Four of these hold a wheeled tail off the back of a snow robot, 240 a year in all.

From the rear cover's outer face (zero) to the tail bracket's front face is 33 mm. An M8 bolt runs through each spacer and clamps cover and bracket with about 10 kN. The cover is 3 mm painted aluminium sheet with 9 mm holes. The bolts stand in two columns, 61 mm apart in height.

When a kerb throws half the robot's weight onto the tail, 360 N acts 205 mm behind the cover. That adds about 600 N of push to each spacer of the loaded pair.

Two 5 mm sensor leads are tied underneath each lower spacer and must not chafe. Road salt and slush reach everything here.

Bolt clamp is the main load, and the part only has to be stiff, square and smooth. A plain sleeve does that.

I take 16 mm bright 6061 bar, so the outside needs no cutting, drill it 9 mm for the bolt and face it to 33 mm. The ring section is 137 mm². Clamp and kerb load together, 10.6 kN, give 77 MPa, and 100 MPa on the chamfered ends, which neither the spacer nor the sheet under it minds.

The round outside suits the tied leads, because it offers them no corner. All edges have a 0.4 mm chamfer, so they cut neither the leads nor the cover's paint.

Both ends are alike, so it cannot be fitted the wrong way round. Anodising keeps the salt off.

The model, in CadQuery:

```python
"""Tail spacer."""

import cadquery as cq

CLEAR = {3: 3.4, 4: 4.5, 5: 5.5, 6: 6.6, 8: 9, 10: 10.5}
BRACKET_Y = -45
BRACKET_T = 12
TAIL_SPACER_D = 16

outer = TAIL_SPACER_D
inner = CLEAR[8]
length = -BRACKET_Y - BRACKET_T
edge = 0.4

result = (
    cq.Workplane("XY")
    .circle(outer / 2)
    .circle(inner / 2)
    .extrude(length)
    .faces("<Z or >Z")
    .edges()
    .chamfer(edge)
)
```
